Please design the pivot of an ankle hinge on a child's foot tray. From the shoe side outward it meets:

- a foam pad, 6 mm thick, with a 15 mm hole round the pivot;
- the tray's aluminium wall, 2.5 mm, with a reamed 8 mm hole;
- a 4 mm gap, in which a 3 mm bar swings on a bronze bush bored to 8 mm;
- a cover plate, 3 mm, with a reamed 8 mm hole.

An M5 × 8 button-head screw comes from outside. However hard it is tightened, the bar must stay free. The wall's coating may add 0.15 mm.

The bar swings 20° each way for a million strides, near damp shoes. At its tightest limit it pushes on the pivot with 2.0 kN. Yearly need: 800.

The screw must not squeeze the hinge, so the pivot itself takes the screw's force. I make it a flanged sleeve with an M5 thread right through. Wall, gap and cover add up to 9.5 mm; the sleeve is 10 mm long under its flange, and the screw seats on its end with room for the coating.

The first 2.2 mm press into the wall, to keep the sleeve from turning as the screw goes in. They have a straight knurl, 0.5 mm in pitch and 8.2 mm across its crests. Smooth and 8.03 mm across, they wouldn't surely hold: in a hole reamed to 8.015 mm such a press holds about 2 N m, and an M5 screw is tightened with about 4 N m. In the same hole the knurl's 50 ridges bite 0.09 mm deep, which gives them 10 mm² to push on. At 150 MPa, which the wall's aluminium bears without yielding, they hold about 6 N m. The rest is 7.96 mm and runs free in bush and cover. The end has a small chamfer to find its way through them.

The flange is 14 mm across and 1.5 mm thick, and sinks into the pad's hole, away from the shoe.

The sleeve's section is 30 mm². The 2.0 kN is carried on two such sections, at about 33 MPa, so 303 stainless is strong enough. It resists damp without a coating and cuts cleanly on the lathe.

CAD program (FreeCAD, mm):

```python
"""Ankle bearing nut."""

import math

import FreeCAD as App
import Part
from FreeCAD import Vector

BAR_T = 3
PIVOT_D = 8
PIVOT_PRESS = 0.2  # over the crests of the knurl
KNURL_RIDGES, KNURL_FLANK = 50, 0.325  # a pitch of 0.5 on the sleeve's free diameter
PIVOT_PLAY = 0.04
ANKLE_STAND_OFF = 0.5
SLIDE_ROOM = 0.5
GAP = BAR_T + 2 * SLIDE_ROOM
TRAY_T = 2.5
ANKLE_FLANGE_D = 14
ANKLE_FLANGE_T = 1.5


def bearing_nut(head, press, length, play=PIVOT_PLAY):
    """A sleeve, tapped M5, below z = 0 and under the head's profile; it is pressed into the first plate, runs free in the others and stands proud of the last."""
    tight, free = (PIVOT_D + PIVOT_PRESS) / 2, (PIVOT_D - play) / 2
    return [(free - 0.3, -length), (free, 0.3 - length), (free, -press), (tight, 0.3 - press), (tight, 0), *head]


def flange(d, bottom, t, edge):
    return [(d / 2, bottom), (d / 2, bottom + t - edge), (d / 2 - edge, bottom + t)]


ANKLE_NUT = bearing_nut(flange(ANKLE_FLANGE_D, 0, ANKLE_FLANGE_T, 0.5), TRAY_T, TRAY_T + GAP + BAR_T + ANKLE_STAND_OFF)
profile = ANKLE_NUT
bore = 5

outline = [(bore / 2, profile[0][1]), *profile, (bore / 2, profile[-1][1])]
points = [Vector(x, 0, z) for x, z in outline]
face = Part.Face(Part.makePolygon(points + points[:1]))
nut = face.revolve(Vector(0, 0, 0), Vector(0, 0, 1), 360)

# the knurl's grooves, each cut by a square on its corner
r = (PIVOT_D + PIVOT_PRESS) / 2
h = KNURL_FLANK / math.sqrt(2)
corners = [Vector(r + h, 0, 0), Vector(r, h, 0), Vector(r - h, 0, 0), Vector(r, -h, 0)]
groove = Part.Face(Part.makePolygon(corners + corners[:1])).extrude(Vector(0, 0, -TRAY_T))
grooves = [groove.rotated(Vector(0, 0, 0), Vector(0, 0, 1), i * 360 / KNURL_RIDGES) for i in range(KNURL_RIDGES)]

result = nut.cut(grooves)
Part.show(result)
```
